If a wax tank or its pipe joints leak, the mains parts beneath must stay dry, so a tray, made 300 times a year, has to catch the wax and lead it out behind the cabinet. From the deck and the rear face of the column's front wall, the mains parts reach 33 mm up and 254 to the right of the middle, the tank above them reaches 230 to each side, two M4 studs on that wall stand 53.5 up and 200 to each side, and a sensor's bracket, 64 wide and centred 75 to the right, comes down to 54. At the rear, a hatch 560 wide has its sill 41 up, the cabinet ends 212 back with its cover, which leaves an opening 532 wide and up to 61.5 high, and a mains inlet 52 wide sits below, 230 right of the middle; the tray must be earthed and come out for service.

The tray is a roof over the mains parts with one controlled way out. It is 1.5 mm 5052 aluminium, laser cut and folded to a trough, with an end plate welded in at each side. It stays bare, so that the nuts on its two studs also earth it; an anodised skin would insulate.

Inside it is 520 x 218 and 18 deep, which reaches 260 to each side, past the mains parts and the tank. Its front wall hangs on the studs through 7 mm holes, and its floor lies on the hatch's sill. With the nuts off, it slides out rearward.

The rear wall stands 7.5 behind the cover. An opening at its foot, 60 wide, also cuts through the floor's edge, so wax falls outside the cabinet, 174 from the inlet.

A notch, 70 wide, clears the sensor's bracket in the front wall. Its edge is 10 above the floor, so wax leaves by the rear opening first, as long as it runs. Paraffin sets at about 55 °C and the tray is not heated, so a slow leak builds up inside and can block the opening; up to the notch there is room for 1.1 litres. The tray can be looked into only with the cover off, which bares mains wiring. The manual must therefore have the mains plug pulled, the cover taken off and the tray looked into at every cleaning, and set wax cleared out.

CAD program (FreeCAD, mm):

```python
"""Drip tray. Roofs the mains parts, under the tank and all its joints; it runs out through the hatch and spills behind the cabinet.

The origin is the middle of the tray's rim, 60.5 above the deck and 110.5 behind the wall's rear face; +y points to the rear.
This is the folded trough; the two end plates are separate parts.
"""

import FreeCAD as App
import Part
from FreeCAD import Vector

T = 1.5
STUD_HOLE = 6
PAN_LAP = 3
PAN_ENDS = 2 * (T + PAN_LAP)
DRIP_W, DRIP_D, DRIP_H, DRIP_STUD_X, DRIP_STUD_Z = 520, 218, 18, 200, -7
SWITCH_X = 75


def trough(length, span, depth, r, t=T):
    """Floor and two walls, by their inside sizes, hanging from z = 0."""
    line = [(span / 2, 0), (span / 2, -depth), (-span / 2, -depth), (-span / 2, 0)]
    outside = [(-span / 2 - t, 0), (-span / 2 - t, -depth - t), (span / 2 + t, -depth - t), (span / 2 + t, 0)]
    points = [Vector(-length / 2, y, z) for y, z in line + outside]
    part = Part.Face(Part.makePolygon(points + points[:1])).extrude(Vector(length, 0, 0))
    for z, radius in ((-depth, r), (-depth - t, r + t)):
        bends = [e for e in part.Edges if e.BoundBox.XLength > length / 2 and abs(e.CenterOfMass.z - z) < 0.01]
        part = part.makeFillet(radius, bends)
    return part


drip = trough(DRIP_W + PAN_ENDS, DRIP_D, DRIP_H, r=T)
notch = Part.makeBox(60, 10, 16, Vector(-30, DRIP_D / 2 - 5, -DRIP_H - 8))

# the cutters start 1 mm inside the wall and end 1 mm outside it
y = -DRIP_D / 2 + 1
switch = Part.makeBox(70, T + 2, 16, Vector(SWITCH_X - 35, y - T - 2, -8))
switch = switch.makeFillet(2, [e for e in switch.Edges if e.BoundBox.YLength > 1])
studs = [
    Part.makeCylinder(STUD_HOLE / 2 + 0.5, T + 2, Vector(x, y, DRIP_STUD_Z), Vector(0, -1, 0))
    for x in (-DRIP_STUD_X, DRIP_STUD_X)
]

result = drip.cut([notch, switch, *studs])
Part.show(result)
```
